Needed: a lid for a small electronics box on the side of a leg orthosis, 3 a year. It also has to keep the circuit board from rattling at each step.

Seen from above, from the box's centre:

- The box is 52 x 62 mm outside with 5 mm corner radii, and has walls 2.5 mm thick.
- The board lies on posts inside, with its top face 30 mm below the rim. It has 3.2 mm holes at (±18, ±23) mm, with 7 mm of free surface round each.
- M3 screws come down through those holes into the plate behind the box.
- Two M12 cable glands leave through the lid, with nuts 15 mm across flats inside. Their plugs on the board lie at (±10, -10) mm.
- A rubber cable grip in one wall stands 1 mm above the rim and must be pressed down.
- The wearer's clothing brushes over the outside.

The lid can clamp the board as well as close the box, which saves separate board screws. Four 7 mm posts hang from its underside and press on the board as the lid meets the rim. The M3 screws run down inside them through 3.4 mm holes, leaving 1.8 mm of wall.

The posts are made 31 mm long, 1 mm more than the nominal depth, and fitted to their box. Sintering keeps the posts and the box's depth to about 0.3 mm each, and the board's thickness varies by 0.16 mm, so 30 mm posts could end nearly 0.8 mm short and let the board rattle, or as much too long and hold the lid off the rim. With the extra 1 mm there is always something to take off. Each lid's posts are rubbed down together on flat abrasive paper, until they are 0.1 mm longer than the depth from rim to board measured in their own box. The screws squeeze the posts by that 0.1 mm, with under 200 N each, so the board is held tight and the lid still closes on the rim.

Posts this long and slim on a thin plate suit powder printing, so the lid is sintered from PA12 and needs no draft.

The plate is 3 mm thick, which the gland nuts can be tightened on, and has the box's own outline. When it is screwed down flat it squeezes the rubber grip by its 1 mm.

The gland holes are 12.4 mm and sit straight above their plugs, so most wires run straight up. At 20 mm apart, the nuts still turn past each other and clear the posts by 3 mm. The top edge is rounded 1.5 mm so that clothing doesn't catch.

CAD program (FreeCAD, mm):

```python
"""Junction lid."""

import FreeCAD as App
import Part
from FreeCAD import Vector

CLEAR = {3: 3.4, 4: 4.5, 5: 5.5, 6: 6.6}    # ISO 273 medium
BOX = (52, 62, 37)
LID_T = 3
BOX_SCREWS = [(x, y) for x in (-18, 18) for y in (-23, 23)]
BOARD, BOARD_Z, POST_D = (45, 55, 1.6), 5.4, 7
POST_SPARE = 1                      # rubbed down to fit each box
GLANDS = [(10, -10), (-10, -10)]
GLAND_THREAD = 12
DOWN = Vector(0, 0, -1)


def outer(points, z=0):
    """Places on a face that looks outward."""
    return [Vector(x, y, z) for x, y in points]


def drill(shape, places, d, depth):
    return shape.cut([Part.makeCylinder(d / 2, depth, p, DOWN) for p in places])


BOARD_TOP = BOARD_Z + BOARD[2]

lid = Part.makeBox(BOX[0], BOX[1], LID_T, Vector(-BOX[0] / 2, -BOX[1] / 2, 0))
corners = [e for e in lid.Edges if abs(e.CenterOfMass.z - LID_T / 2) < 0.01]
lid = lid.makeFillet(5, corners)
rim = [e for e in lid.Edges if e.CenterOfMass.z > LID_T - 0.01]
lid = lid.makeFillet(1.5, rim)

# posts that hold the board down
posts = [Part.makeCylinder(POST_D / 2, BOX[2] - BOARD_TOP + POST_SPARE, p, DOWN)
         for p in outer(BOX_SCREWS)]
lid = lid.multiFuse(posts).removeSplitter()
lid = drill(lid, outer(BOX_SCREWS, LID_T), CLEAR[3], BOX[2])
lid = drill(lid, outer(GLANDS, LID_T), GLAND_THREAD + 0.4, LID_T)

result = lid.removeSplitter()
Part.show(result)
```
